An underwater vehicle carries a small upright air bottle, neck down, beside one of its side plates. This part holds the bottle's adapter. Quantity: one a year.

Datum: the bottle's axis.

- The side plate's face is 39 mm from the axis. Two M4 x 20 screws come through its 10 mm, 10 mm to each side of the axis.
- The adapter's flange, 52 x 30 mm, is fixed from below by two M4 screws, 20 mm to each side of the axis, parallel to the plate.
- Between the flange and the bottle's shoulder there are 11 mm. The neck and the adapter's boss there are 26 mm in diameter; the bottle must seat on the adapter alone.
- Load: 4 N of weight, and 5 N m when the bottle is screwed in by hand.
- Chlorinated water.

With 11 mm between flange and shoulder, a 10 mm sheet leaves 1 mm free, so the bottle closes on its adapter and never on this part. A 26.4 mm bore keeps clear of the neck as well.

Acetal is routed to shape, and the threads are cut into its face and edge in a jig; no nuts or brackets are needed. The adapter's two M4 threads go right through, with about 5 mm of material between each and the bore or the outer edge.

Screwing in the bottle twists the part against the side plate. Its flat edge is 54 mm wide, so it pivots on a far corner and the more loaded edge screw sees about 110 N. The edge threads are 11.2 mm deep, for the 10 mm of screw that reaches them.

The part in CadQuery (millimetres):

```python
"""Bottle seat. The adapter is screwed to its underside; the bottle's neck passes through it untouched."""

import cadquery as cq

PITCH = {3: 0.5, 4: 0.7, 5: 0.8, 6: 1, 10: 1.5}
ACETAL = 10
FRAME_IN = 165
BOTTLE_Y = -126
HOLDER_SCREW = 10
NECK_D = 26
ADAPTER_SCREW = 20
SIDES = (-1, 1)


def tapped(body, plane, points, d, depth):
    """Blind threads, with the tap drill's run-out below them."""
    return (
        body.copyWorkplane(plane)
        .pushPoints(points)
        .hole(d, depth)
        .copyWorkplane(plane)
        .pushPoints(points)
        .hole(d - PITCH[d], depth + 2 * PITCH[d])
    )


def bottle_holder(bore, half, reach):
    """The bottle's axis is z; the flat edge lies on the port plate."""
    back = -FRAME_IN - BOTTLE_Y
    holder = (
        cq.Workplane("XY")
        .box(2 * half, reach - back, ACETAL)
        .translate((0, (reach + back) / 2, 0))
        .edges("|Z and >Y")
        .fillet(12)
        .faces(">Z")
        .workplane(origin=(0, 0, 0))
        .hole(bore)
    )
    port_side = cq.Workplane("XZ", origin=(0, back, 0))
    return tapped(holder, port_side, [(a * HOLDER_SCREW, 0) for a in SIDES], 4, 11.2)


seat = (
    bottle_holder(NECK_D + 0.4, 27, 22)
    .copyWorkplane(cq.Workplane("XY", origin=(0, 0, ACETAL / 2)))
    .pushPoints([(a * ADAPTER_SCREW, 0) for a in SIDES])
    .hole(4, ACETAL)
)

result = seat
```
